- Closes the open front corner of a parcel locker cabinet, between the last door and the sensor tower, on each side of the vehicle.
- Datum: vehicle centre line, and the front face of the cabinet's front wall.
- The wall's edge is at 379.5. The cabinet's outer side is at 400.
- The cabinet ends 30.4 ahead of the wall; the tower starts 4 further on.
- Height: 720.8 between the floor's top and the roof's folded rim.
- The wall has 4.2 mm holes at 367 from the centre, 300 above and below mid-height, reached from the front.
- It carries no parcels, but people lean on it and knock it. Rain and sun; it is in full view.
- 300 a year, half of them left-hand.

This is a cover strip that must stay straight when someone leans on it. A folded channel does that in thin sheet: 5052-H32, 1.2 mm, laser cut, folded twice and powder coated white.

One leg, 43 mm wide, lies on the front wall and takes two rivets. The web runs 30.4 mm forward, flush with the cabinet's side at 400 mm. A 14 mm lip then turns inwards. It stiffens the free edge and leaves a rounded fold facing the tower, where a bare cut edge would show.

The post is 719.8 mm long, which gives it 0.5 mm of play at each end in the 720.8 mm between floor and roof rim. The full length would leave no room for the coating: some 0.08 mm on each end would make the post about 0.16 mm too long, before any error in cutting or folding. The rivet holes sit 300 mm either side of mid-height, so the post is the same upside down. Turned over, it fits the other side, and one drawing covers both hands.

The part in CadQuery (millimetres):

```python
"""Front corner post."""

import cadquery as cq

SIDES = (1, -1)  # signs of the rivet holes above and below mid-height
HALF = 400  # half the body's width
T = 1.2  # its sheet, also the inside bend radius
CABINET_Y = (-262, 1096)
FIRST_WALL, COLUMN = -210, 425
WALL_Y = [FIRST_WALL + k * COLUMN for k in range(4)]
FLOOR_Z, TALL, SHORT = 595, 205, 104
DOOR_PITCHES = (TALL, TALL, SHORT, SHORT, SHORT)
LEVELS = [FLOOR_Z + sum(DOOR_PITCHES[:k]) for k in range(6)]

RIVET_HOLE = 4.2
FLOOR_TOP = FLOOR_Z + T / 2
CORNER_RIVET_X, CORNER_Z = 367, (FLOOR_TOP, LEVELS[-1] - T / 2)
CORNER_RIVET_Z = [sum(CORNER_Z) / 2 + k * 300 for k in SIDES]
width = CABINET_Y[1] - WALL_Y[3] - T / 2
END_PLAY = 0.5  # at each end, for the coating and for errors in cutting and folding

h = (CORNER_Z[1] - CORNER_Z[0]) / 2 - END_PLAY
post = (
    cq.Workplane("XY")
    .moveTo(CORNER_RIVET_X - 10, 0)
    .lineTo(HALF - 2 * T, 0)
    .tangentArcPoint((HALF, 2 * T), relative=False)
    .lineTo(HALF, width - 2 * T)
    .tangentArcPoint((HALF - 2 * T, width), relative=False)
    .lineTo(HALF - 14, width)
    .lineTo(HALF - 14, width - T)
    .lineTo(HALF - 2 * T, width - T)
    .tangentArcPoint((HALF - T, width - 2 * T), relative=False)
    .lineTo(HALF - T, 2 * T)
    .tangentArcPoint((HALF - 2 * T, T), relative=False)
    .lineTo(CORNER_RIVET_X - 10, T)
    .close()
    .extrude(h, both=True)
)

rivet_holes = (
    cq.Workplane("XZ")
    .pushPoints([(CORNER_RIVET_X, z - sum(CORNER_Z) / 2) for z in CORNER_RIVET_Z])
    .circle(RIVET_HOLE / 2)
    .extrude(-T)
)

result = post.cut(rivet_holes)
```
